This is the top of a throwaway resist filter, 3,000 a year. Datum: its top face, depths downward.

- Three fixed spigots enter from above at 19 mm pitch: vent left, inlet centre, outlet right. Each is 9.3 mm across, reaches 6.5 mm deep and carries a 7 × 1.5 mm O-ring centred at 4 mm.
- The HDPE bowl is 55.5 mm outside. Its 1.9 mm wide tongue ends at 24 mm.
- The element's HDPE cap has a tongue 1.3 mm wide, ending at 12.5 mm. It runs at 4.2 mm radius round the inlet and round the line from inlet to outlet, to part feed from filtrate.
- A bayonet ring, bore 60 mm and outside 72 mm, carries the filter 5 mm down, left and right. Its entries are 17.6 mm (right) and 21.6 mm (left) wide, with 15° ramps. Seen from above with the ring open, each entry reaches 8.8 mm anticlockwise of the ports' line; the ring turns 55° clockwise to lock.

Only one orientation may fit. Gas must find the vent. Pressure is 0.34 MPa, giving 72 N downward thrust; solvents are ketones and esters.

Bowl and cap are HDPE, so an HDPE moulding can be fused to both. Grooves take their tongues, with room beside each for flash and a thin lip or curtain that keeps it from the resist.

Two lugs, 16 and 20 mm wide and 5 mm high, reach to radius 35 mm. The wider one cannot enter the narrow slot. Bevels match the ring's ramps.

The sockets are 9.5 mm across and 7.2 mm deep, with a lead-in from 11 mm for the O-rings. One-piece mould pins form them, so no seam crosses a seal.

The 4.5 mm deck rises 2° toward the vent, so gas runs there. Eight ribs on its dry side stiffen it against pressure without trapping resist. Stress is still estimated at up to 5.8 MPa, so creep needs testing.

CAD program (CadQuery, mm):

```python
"""Cover.

z counts upward from the skirt's lower edge; the brief's datum, the top face, is at z = COVER_H.
COVER_Z and RING_Z are heights above the bowl's foot.
"""

import math
import cadquery as cq

DRAFT = 1
SLOPE = math.tan(math.radians(DRAFT))
PORT_PITCH = 19
PORTS = VENT_X, INLET_X, OUTLET_X = -PORT_PITCH, 0, PORT_PITCH
BOWL_TOP_D = 55.5
COVER_Z, COVER_D, COVER_H = 95.5, 59, 27
COVER_BORE, KNUCKLE_R = 49.2, 3
WELD_LAP, RIM_TONGUE_W, RIM_TONGUE_H, TRAP_W, WELD_PLAY = 3, 1.9, 2.2, 0.4, 0.4  # a flash trap lies each side of a tongue
CEILING, DECK_T, DECK_TILT = 15.5, 4.5, 2  # the deck rises toward the vent
DECK_RIBS, DECK_RIB_W, RIM_T, TIE_W = 8, 2.8, 3.4, 8  # on the dry side, against the pressure
LUG_R, LUG_H, LUG_NOSE = 35, 5, 8
LUGS = {0: 16, 180: 20}  # angle: width; unequal, so that the capsule enters one way only
SOCKET_D, SOCKET_DEPTH, MOUTH_D, MOUTH_L, BOSS_D, PASSAGE_D = 9.5, 7.2, 11, 2, 13.5, 4.2
SEAM_R, SEAM_Z, TONGUE_W, TONGUE_H, KERB_H, CURTAIN_T = 4.2, 14.5, 1.3, 1.5, 2, 0.8
RING_Z = 106
RUN_FLOOR = 11.5
RAMP_ANGLE = 15
BEVEL_TURN, BEVEL_Y = 40, -21.5  # with the ring this far open, the lug's bevel lies flat on the ramp
LUG_Z = RING_Z + RUN_FLOOR + LUG_H / 2 - COVER_Z
KERB_W = TONGUE_W + 2 * TRAP_W


def half_section(*corners):
    """The section of a round piece, from (diameter, z)."""
    return cq.Workplane("XZ").polyline([(d / 2, z) for d, z in corners]).close()


def gallery_block(radius, top_radius, height):
    """A drafted block with the gallery's outline, from the inlet to the outlet."""
    return (
        cq.Workplane("XY", origin=(PORT_PITCH / 2, 0, 0))
        .slot2D(PORT_PITCH + 2 * radius, 2 * radius)
        .workplane(offset=height)
        .slot2D(PORT_PITCH + 2 * top_radius, 2 * top_radius)
        .loft(ruled=True)
    )


def gallery_seam(width, height):
    """A drafted wall in a figure of eight, round the inlet and round the gallery."""
    outer, inner = SEAM_R + width / 2, SEAM_R - width / 2
    inlet_outside = half_section((0, 0), (2 * outer, 0), (2 * outer - 0.1, height), (0, height)).revolve()
    inlet_inside = half_section((0, 0), (2 * inner, 0), (2 * inner + 0.1, height), (0, height)).revolve()
    gallery_inside = gallery_block(inner, inner + 0.05, height).cut(inlet_outside)
    return gallery_block(outer, outer - 0.05, height).cut(gallery_inside).cut(inlet_inside)


deck = cq.Workplane(cq.Plane(cq.Location((0, 0, CEILING), (0, DECK_TILT, 0))))
skirt, rim = BOWL_TOP_D + 2 * TRAP_W, COVER_D - 2 * (COVER_H - LUG_Z) * SLOPE
lip, lip_z = BOWL_TOP_D - 2 * (RIM_TONGUE_W + TRAP_W), WELD_LAP - RIM_TONGUE_H + WELD_PLAY / 2
curtain_z, curtain_r = SEAM_Z - TONGUE_H - WELD_PLAY, SEAM_R + (KERB_W + WELD_PLAY) / 2 + CURTAIN_T
floor = COVER_H - SOCKET_DEPTH

# a lip inside the bowl's rim keeps the flash from the resist
room = (
    half_section((0, 0), (skirt + 0.1, 0), (skirt, WELD_LAP), (lip, WELD_LAP), (lip - 0.1, lip_z), (COVER_BORE, lip_z),
                 (COVER_BORE - 0.5, COVER_H), (0, COVER_H))
    .revolve()
    .cut(deck.rect(2 * COVER_D, 2 * COVER_D).extrude(COVER_H))
    .faces(">Z").edges().fillet(KNUCKLE_R)
)

recess_h = COVER_H - CEILING
spread = 2 * recess_h * SLOPE  # ribs and ties are this much wider at the ceiling than at the top
recess = half_section((0, CEILING), (rim - 2 * RIM_T - 0.4, CEILING), (rim - 2 * RIM_T, COVER_H), (0, COVER_H)).revolve()
rib = (
    cq.Workplane("XY", origin=(0, 0, CEILING))
    .rect(COVER_D + spread, DECK_RIB_W + spread)
    .extrude(recess_h, taper=DRAFT)
)
for k in range(DECK_RIBS // 2):
    recess = recess.cut(rib.rotate((0, 0, 0), (0, 0, 1), 360 * k / DECK_RIBS))
# ties from the outer bosses to the rim
ties = (
    cq.Workplane("XY", origin=(0, 0, CEILING))
    .pushPoints([(rim / 2 - RIM_T, 0), (RIM_T - rim / 2, 0)])
    .rect(2 * RIM_T + spread, TIE_W + spread)
    .extrude(recess_h, taper=DRAFT)
)
recess = recess.cut(ties)
boss = half_section((0, CEILING), (BOSS_D + 0.4, CEILING), (BOSS_D, COVER_H), (0, COVER_H)).revolve()
for x in PORTS:
    recess = recess.cut(boss.translate((x, 0, 0)))
recess = recess.intersect(deck.workplane(offset=DECK_T).rect(2 * COVER_D, 2 * COVER_D).extrude(COVER_H))

port = half_section((0, curtain_z), (PASSAGE_D + 0.1, curtain_z), (PASSAGE_D - 0.1, floor), (SOCKET_D - 0.05, floor),
                    (SOCKET_D + 0.04, COVER_H - MOUTH_L), (MOUTH_D, COVER_H), (0, COVER_H)).revolve()

lug_limit = half_section((0, LUG_Z - 3), (2 * LUG_R - 0.2, LUG_Z - 3), (2 * LUG_R, LUG_Z), (2 * LUG_R - 0.2, COVER_H),
                         (0, COVER_H)).revolve()
bevel = (
    cq.Workplane("XY")
    .box(COVER_D, -BEVEL_Y, LUG_H, centered=False)
    .translate((0, 0, -LUG_H))
    .rotate((0, 0, 0), (1, 0, 0), RAMP_ANGLE)
    .translate((0, BEVEL_Y, LUG_Z - LUG_H / 2))
    .rotate((0, 0, 0), (0, 0, 1), BEVEL_TURN)
)

cover = half_section((0, 0), (COVER_D - 2 * LUG_Z * SLOPE, 0), (COVER_D, LUG_Z), (rim, COVER_H), (0, COVER_H)).revolve()
for angle, width in LUGS.items():
    lug = (
        cq.Workplane("YZ")
        .moveTo(LUG_NOSE - width / 2, LUG_Z)
        .slot2D(width, LUG_H)
        .extrude(LUG_R + 1)
        .intersect(lug_limit)
        .cut(bevel)
    )
    cover = cover.union(lug.rotate((0, 0, 0), (0, 0, 1), angle))
cover = cover.cut(room).cut(recess)

# The gallery's roof, with a groove for the top cap's tongue
roof_h = CEILING + 1 - curtain_z
cover = cover.union(gallery_block(curtain_r, curtain_r + roof_h * SLOPE, roof_h).translate((0, 0, curtain_z)))
cover = cover.cut(
    gallery_seam(KERB_W + WELD_PLAY, TONGUE_H + KERB_H).translate((0, 0, SEAM_Z - TONGUE_H - KERB_H))
)
passage = (
    cq.Workplane("XY", origin=((curtain_r + OUTLET_X) / 2, 0, curtain_z))
    .rect(OUTLET_X - curtain_r, PASSAGE_D - 0.2)
    .extrude(CEILING - curtain_z, taper=DRAFT)
)
cover = cover.cut(passage)
for x in PORTS:
    cover = cover.cut(port.translate((x, 0, 0)))

result = cover
```
